Two gear trains in a robot's wrist each need a pair of loose gears to bridge the distance from motor to joint. One design serves all four places.

- Mates, all module 1: a 90-tooth wheel at 74 mm, a gear like this one at 58 mm, an 18-tooth pinion at 38 mm.
- It turns on a needle cage of 20 x 24 x 8 mm, without rings of its own, round a fixed 20 mm bush.
- Hardened washers, 35 mm outside, stand 9 mm apart on either side.
- Tooth force 1,670 N at peak, in both directions; up to 3.5 kN on the needles.
- About 230 rpm at most, in oil.
- Hardened flanks can't be ground; round bores can.
- 4,000 a year.

The three centre distances all give 58 teeth. The needles have no outer ring, so the gear's bore must be their race. That calls for a hard surface inside as well as on the teeth: 16MnCr5, turned, hobbed and carburised, with the 24 mm bore then ground true to the teeth.

The piece is a plain ring, 60 mm over the tips and 8.9 mm wide. It has 0.1 mm of end play between the washers. With no hub or step, several blanks can be hobbed in a stack.

At peak the tooth root sees about 1,670 / (8.9 × 1 × 0.42) = 450 MPa, reversed on every idler tooth, which also asks for a case-hardened steel. The rim under the teeth is nearly 16 mm thick, so it stays round under the needles. The teeth are thinned by 0.025 mm, as they run unground.

The part in build123d (millimetres):

```python
"""Idler."""

import math
from collections import namedtuple
from build123d import *

def polar(radius, angle, centre=(0, 0)):
    return centre[0] + radius * math.cos(math.radians(angle)), centre[1] + radius * math.sin(math.radians(angle))


def evenly(count, first=0):
    return [first + 360 * k / count for k in range(count)]


Ring = namedtuple("Ring", "bore outside width")
NEEDLE_CAGE = Ring(20, 24, 8)
LEAD = 0.5
Gear = namedtuple("Gear", "module teeth shift thinned", defaults=[0, 0.03])
WRIST_PINION, IDLER, WRIST_WHEEL = (Gear(1, teeth, 0, 0.025) for teeth in (18, 58, 90))


def tip(gear):
    return gear.module * (gear.teeth + 2 + 2 * gear.shift)


ACROSS = {"X": Plane.YZ, "Y": Plane.XZ, "Z": Plane.XY}


def toward(way):
    return Vector(*((axis == way[-1]) * (-1 if way[0] == "-" else 1) for axis in "XYZ"))


def across(way, level):
    plane = ACROSS[way[-1]]
    return Plane(toward(way[-1]) * level, plane.x_dir, plane.z_dir)


def frame(way, level, at=(0, 0), spin=0):
    """A place on the face at that level, with its z axis along the way."""
    plane = across(way, level)
    return Plane(plane.from_local_coords(at), plane.x_dir, toward(way)).location * Rot(0, 0, spin)


def outline(corners):
    """A face through corners (u, v) or (u, v, radius)."""
    points, arcs = [Vector(c[0], c[1]) for c in corners], []
    for k, corner in enumerate(corners):
        here = points[k]
        back, on = (points[k - 1] - here).normalized(), (points[(k + 1) % len(points)] - here).normalized()
        radius, half = corner[2] if len(corner) > 2 else 0, math.radians(back.get_angle(on)) / 2
        if radius:
            leg = radius / math.tan(half)
            arcs.append((here + back * leg, here + (back + on).normalized() * (radius / math.sin(half) - radius), here + on * leg))
        else:
            arcs.append((here,))
    edges = []
    for arc, following in zip(arcs, arcs[1:] + arcs[:1]):
        if len(arc) == 3:
            edges.append(Edge.make_three_point_arc(*arc))
        if (following[0] - arc[-1]).length > 1e-6:
            edges.append(Edge.make_line(arc[-1], following[0]))
    face = Face(Wire(edges))
    return face if face.normal_at().Z > 0 else outline(corners[::-1])


def oblong(u0, u1, v0, v1, radius=0):
    return outline([(u0, v0, radius), (u1, v0, radius), (u1, v1, radius), (u0, v1, radius)])


def disc(diameter, at=(0, 0)):
    return Face(Wire.make_circle(diameter / 2, Plane((*at, 0))))


def prism(axis, face, start, end, draft=0, edge=0):
    """The face drawn out along an axis, with draft, and with the edge at its far end rounded."""
    placed, way = across(axis, start) * face, toward(axis) * (end - start)
    placed = placed if placed.normal_at().dot(way) > 0 else -placed
    solid = Solid.extrude(placed, way)
    if draft:
        sides = [f for f in solid.faces() if abs(f.normal_at().dot(toward(axis))) < 0.5]
        solid = solid.draft(sides, Plane(placed.center(), z_dir=way), draft)
    if edge:
        solid = solid.fillet(edge, solid.faces().sort_by(Axis((0, 0, 0), way))[-1].edges())
    return solid


def pad(axis, face, start, end, draft=0, edge=0, mode=Mode.ADD):
    faces = face if isinstance(face, list) else [face]
    add([prism(axis, f, start, end, draft, edge) for f in faces], mode=mode)


def pocket(axis, face, start, end, draft=0, edge=0):
    pad(axis, face, start, end, draft, edge, Mode.SUBTRACT)


def spun(corners):
    """A solid about z through corners (diameter, z) or (diameter, z, radius)."""
    return Solid.revolve(Plane.XZ * outline([(c[0] / 2, *c[1:]) for c in corners]), 360, Axis.Z)


Flat = namedtuple("Flat", "name way top floor face")
Seat = namedtuple("Seat", "name way top floor d points fit lead", defaults=[False, LEAD])


def drilling(holes):
    """The drill of a set of holes, and how deep its full diameter goes."""
    depth = abs(holes.top - holes.floor)
    if holes.pitch:
        return round(holes.d - holes.pitch, 2), depth + 2 * holes.pitch
    return (holes.d - 0.2, depth + 1) if holes.kind == "reamed" else (holes.d, depth)


def machine(features):
    cutters = []
    for cut in features:
        if isinstance(cut, Flat):
            cutters.append(prism(cut.way[-1], cut.face, cut.top, cut.floor))
            continue
        depth = abs(cut.top - cut.floor)
        if isinstance(cut, Seat):
            mouth = [(cut.d + 2 * cut.lead, 0), (cut.d, -cut.lead)] if cut.fit else [(cut.d, 0)]
            tool = spun([(0, 0), *mouth, (cut.d, -depth), (0, -depth)])
        else:
            drill, deep = drilling(cut)
            wall = [(cut.d, -depth), (drill, -depth)] if drill < cut.d else []
            tool = spun([(0, 0), (cut.d, 0), *wall, (drill, -deep), (0, -deep - (cut.kind not in ("flat", "threaded")) * drill / 2 * math.tan(math.radians(20)))])
        cutters += [frame(cut.way, cut.top, at) * tool for at in cut.points]
    if cutters:
        add(cutters, mode=Mode.SUBTRACT)


Turned = namedtuple("Turned", "outside inside teeth keyway features root thread", defaults=[(), (), None, (), 0, None])


def stepped(steps, side):
    """Corners (diameter, z) along steps, with a chamfer on each edge that stands out. side: 1 outside, -1 inside."""
    corners = []
    for k, (d, start, end) in enumerate(steps):
        before, after = (steps[i][0] if 0 <= i < len(steps) else d - 9 * side for i in (k - 1, k + 1))
        if d < 6:
            corners += [(d, start), (d, end)]
            continue
        edge = LEAD if d >= 20 and end - start > 1 else 0.3
        first = [(d - 2 * edge * side, start), (d, start + edge)] if (d - before) * side > 3 * edge else [(d, start)]
        last = [(d, end - edge), (d - 2 * edge * side, end)] if (d - after) * side > 3 * edge else [(d, end)]
        corners += first + last
    return corners


def in_shoulder(corners, k):
    """Whether an outside corner lies where a diameter meets the face of a larger one."""
    return any(z == corners[k][1] and d > corners[k][0] for d, z in corners[max(k - 1, 0):k + 2])


def involute(gear):
    """One flank from root to tip, as (radius, angle from the tooth's middle)."""
    pressure, pitch = math.radians(20), gear.module * gear.teeth / 2
    base, top = pitch * math.cos(pressure), tip(gear) / 2
    root = top - 2.25 * gear.module
    thick = gear.module * (math.pi / 2 + 2 * gear.shift * math.tan(pressure)) - gear.thinned

    def half(radius):
        roll = math.acos(min(base / radius, 1))
        return math.degrees(thick / 2 / pitch + math.tan(pressure) - pressure - math.tan(roll) + roll)

    start = base if base > root + 0.05 else root
    return [(r, half(r)) for r in ([root] if start > root else []) + [start, (start + top) / 2, top]]


def toothed(gear):
    flank, edges = involute(gear), []
    for middle in evenly(gear.teeth):
        up, down = [polar(r, middle - a) for r, a in flank], [polar(r, middle + a) for r, a in flank]
        for side in (up, down):
            edges += [Edge.make_three_point_arc(*side[-3:]), *([Edge.make_line(*side[:2])] if len(side) > 3 else [])]
        edges += [Edge.make_line(up[-1], down[-1]), Edge.make_line(down[0], polar(flank[0][0], middle + 360 / gear.teeth - flank[0][1]))]
    return Face(Wire(edges))


def keyway_top(keyway):
    return keyway.bore / 2 + keyway.key.width - keyway.key.sunk + 0.3


def broach(keyway):
    pocket("Z", oblong(0, keyway_top(keyway), -keyway.key.width / 2, keyway.key.width / 2), keyway.start, keyway.end)


IDLER_FACE = (0.05, 8.95)
IDLER_GEAR = Turned([(tip(IDLER), *IDLER_FACE)], [(NEEDLE_CAGE.outside, *IDLER_FACE)], [(IDLER, *IDLER_FACE)])  # its bore is the needles' race
piece = IDLER_GEAR

inside = piece.inside or [(0, piece.outside[0][1], piece.outside[-1][2])]
outside = stepped(piece.outside, 1)
with BuildPart() as part:
    add(spun([(*corner, piece.root * in_shoulder(outside, k)) for k, corner in enumerate(outside)] + stepped(inside, -1)[::-1]))
    for gear, start, end in piece.teeth:
        pocket("Z", Face(disc(tip(gear) + 1).outer_wire(), [toothed(gear).outer_wire()]), start, end)
    if piece.keyway:
        broach(piece.keyway)
    machine(piece.features)

result = part.part
```
